- A wheel in a small servo's train, fixed on the pinion that drives the output gear.
- Driven by a 10-tooth pinion: module 0.3, shift +0.4, 20 degrees, 6.6 mm away; ratio 3.4 : 1.
- Sits on a hardened, ground seat, 3.53 across and 2.3 long, made of nine tooth stumps, against a shoulder at its underside.
- Passes 0.23 N·m at stall, and takes shocks from the steering.
- Room: 3.3 high between the gears above and below, starting 0.5 under the shoulder; 5.53 in radius, because the top case's side wall stands there; the output hub passes at 5.6.
- Greased; 20,000 a year.

The ratio and the centre distance give 34 teeth with a shift of -0.4, and a tip diameter of 10.56 mm. That clears the side wall by 0.25 mm and the hub by 0.32 mm.

The tooth force is 0.23 / 0.0051 = 45 N. Over a width of 2.3 mm at module 0.3 this is 65 MPa, and with a form factor near 3 about 200 MPa at the root. Brass would have little left for a crash, so the wheel is 42CrMo4. It is bought quenched and tempered, and can still be turned, reamed and hobbed with no heat treatment afterwards to distort it.

The bore is reamed to 3.50 H7 and pressed on 0.03 mm tight, with no key or pin. Using the seat's full 2.3 mm gives both the teeth and the press fit their width, and leaves 0.5 mm to the gears above and below. The edges of the bore and of the tooth tips are broken by 0.1 mm.

The part in CadQuery (millimetres):

```python
"""Third wheel."""

import math
import cadquery as cq

MESH_3 = (0.3, 10, 34, 0.4, 0.03)
PRESSURE_ANGLE = 20
TOOTH_BREAK = 0.1
THIRD_WHEEL_WIDTH = 2.3
THIRD_BORE = 3.5


def wheel_of(mesh):
    return mesh[0], mesh[2], -mesh[3], mesh[4], 1


def tip_d(form):
    module, count, shift, _, addendum = form
    return module * (count + 2 * addendum + 2 * shift)


def polar(radius, angle):
    return radius * math.cos(angle), radius * math.sin(angle)


def teeth(module, count, shift, backlash, addendum):
    """Involute teeth, one on +x. The tips stand a little proud: the turned blank gives their diameter."""
    pressure = math.radians(PRESSURE_ANGLE)
    pitch_r = module * count / 2
    base_r, root_r, tip_r = pitch_r * math.cos(pressure), pitch_r + module * (shift - 1.25), pitch_r + module * (shift + addendum + 0.05)
    thick = module * (math.pi / 2 + 2 * shift * math.tan(pressure)) - backlash

    def half(radius):
        roll = math.acos(min(base_r / radius, 1))
        return thick / (2 * pitch_r) + math.tan(pressure) - pressure - math.tan(roll) + roll

    start_r, step = max(base_r, root_r), 2 * math.pi / count
    radii = [start_r + (tip_r - start_r) * k / 4 for k in range(5)]
    outline = cq.Workplane("XY").moveTo(*polar(root_r, -half(start_r)))
    for k in range(count):
        mid = k * step
        if start_r > root_r:
            outline = outline.lineTo(*polar(start_r, mid - half(start_r)))
        outline = (
            outline
            .spline([polar(r, mid - half(r)) for r in radii[1:]], includeCurrent=True)
            .lineTo(*polar(tip_r, mid + half(tip_r)))
            .spline([polar(r, mid + half(r)) for r in radii[-2::-1]], includeCurrent=True)
        )
        if start_r > root_r:
            outline = outline.lineTo(*polar(root_r, mid + half(start_r)))
        outline = outline.threePointArc(polar(root_r, mid + step / 2), polar(root_r, mid + step - half(start_r)))
    return outline.close()


def broken(r0, r1, z0, z1, size=TOOTH_BREAK):
    """A ring's half section, its four edges broken."""
    return [(r0, z0 + size), (r0 + size, z0), (r1 - size, z0), (r1, z0 + size), (r1, z1 - size), (r1 - size, z1), (r0 + size, z1), (r0, z1 - size)]


def toothed(blank, form):
    """A turned blank with teeth from end to end."""
    turned = cq.Workplane("XZ").polyline(blank).close().revolve(360, (0, 0, 0), (0, 1, 0))
    return turned.intersect(teeth(*form).extrude(max(z for _, z in blank)))


wheel = wheel_of(MESH_3)

result = toothed(broken(THIRD_BORE / 2, tip_d(wheel) / 2, 0, THIRD_WHEEL_WIDTH), wheel)
```
